Two parallel shafts of a robot turret, at x = ±30, are each driven from below by a cup-type strain wave gear. This part joins the gears' fixed rings to the turret's head. Datum: the head's underside, z = 0.

- The head has a 47 mm bore round each shaft. A loose ring in each bore, ground so that its underside stands 0.02 mm below z = 2, must be pressed up to hold the bearings.
- M5 threads in the head at (±14, ±46). The same screws carry the motor plate, which begins at z = -31.5.
- Round each shaft: a 38 mm lock nut down to z = -8, then a flexing cup of 35.3 mm.
- Fixed toothed rings, 50 mm across and 6 thick, upper face at z = -28.5, with six M3 screws on 44 mm. They must run true to the shafts.
- 7.8 N m each, peak 23.
- Fits in a 116 mm column bore, in air. 150 a year.

Two gears side by side in a round column call for a disc with two bores. I start from a turned 6061 disc of 114 mm and mill both sides.

On top, two spigots of 46.95 mm enter the head's bores. They stand 2 mm high and meet the loose rings 0.02 mm before the housing meets the head, so the four M5 screws clamp the bearings and fix the housing together. The 2 mm is held to ±0.01, or that nip is lost. Each spigot centres its gear on its own shaft.

Inside, a 41 mm bore, 13 mm deep, clears the lock nut. Below it 37.5 mm leaves the flexing cup about 1 mm all round. Underneath, each toothed ring lies in a 50 mm seat only 3 mm deep. The other half of its thickness stands out, so the motor plate can centre on it as well.

At the peak each M3 screw takes 23/(6 x 0.022) = 174 N. Their threads are 8 mm deep.

The model, in CadQuery:

```python
"""Reducer housing. Its two spigots centre in the head and press on the fitting rings; the circular splines sit in its underside.
Here z = 0 is the housing's own underside, 31.5 mm below the head's. The Z_ constants are heights in the robot, where the head's underside is at -57."""

import math
import cadquery as cq

SIDES = (-1, 1)


def polar(radius, angle):
    return radius * math.cos(math.radians(angle)), radius * math.sin(math.radians(angle))


def bolt_circle(diameter, count, start=0):
    return [polar(diameter / 2, start + 360 * k / count) for k in range(count)]


def corners(x, y):
    return [(i * x, j * y) for j in SIDES for i in SIDES]


PITCH = {3: 0.5, 4: 0.7, 5: 0.8, 6: 1, 8: 1.25, 10: 1.5}
CLEAR = {3: 3.4, 4: 4.5, 5: 5.5, 6: 6.6, 8: 9}
SPIGOT_PLAY = 0.05
Z_HEAD = 28
HEAD_H = 85
SPACING = 60  # between the two shafts
PAIR = [(SPACING / 2, 0), (-SPACING / 2, 0)]
SHAFT_BEARING = (25, 47, 12)  # bore, outside, width
Z_COLLAR = 7
SLEEVE_L = 36
FITTING_RING_T = 2
Z_LOCK_NUT = Z_COLLAR - SLEEVE_L - 2 * SHAFT_BEARING[2]
Z_FLEXSPLINE = Z_LOCK_NUT - 14
Z_SPLINE = Z_FLEXSPLINE - 18.5
SPLINE_HOLES = bolt_circle(44, 6, 30)
SPLINE_D = 50
NUT_ROOM = 41
NUT_ROOM_H = 13
FLEX_ROOM = 37.5
HOUSING_D, Z_HOUSING, HOUSING_SCREWS = 114, Z_SPLINE - 3, corners(14, 46)


def pins(points, z, d, height):
    """Cylinders that stand on the height z."""
    return cq.Workplane("XY", origin=(0, 0, z)).pushPoints(points).circle(d / 2).extrude(height)


def core(d):
    return round(d - PITCH[d] + 0.01, 1)


def tap(body, points, z, d, depth):
    """Blind tapped holes from below, with the core hole three pitches deeper."""
    return body.cut(pins(points, z, d, depth)).cut(pins(points, z, core(d), depth + 3 * PITCH[d]))


top = Z_HEAD - HEAD_H - Z_HOUSING
spigot = Z_LOCK_NUT - FITTING_RING_T - Z_HOUSING
housing = (
    cq.Workplane("XY")
    .circle(HOUSING_D / 2)
    .extrude(top)
    .union(pins(PAIR, 0, SHAFT_BEARING[1] - SPIGOT_PLAY, spigot))
    .cut(pins(PAIR, spigot - NUT_ROOM_H, NUT_ROOM, NUT_ROOM_H))
    .cut(pins(PAIR, 0, FLEX_ROOM, spigot))
    .cut(pins(PAIR, 0, SPLINE_D, Z_SPLINE - Z_HOUSING))
)
for cx, cy in PAIR:
    housing = tap(housing, [(cx + x, cy + y) for x, y in SPLINE_HOLES], Z_SPLINE - Z_HOUSING, 3, 8)
housing = housing.cut(pins(HOUSING_SCREWS, 0, CLEAR[5], top))

result = housing
```
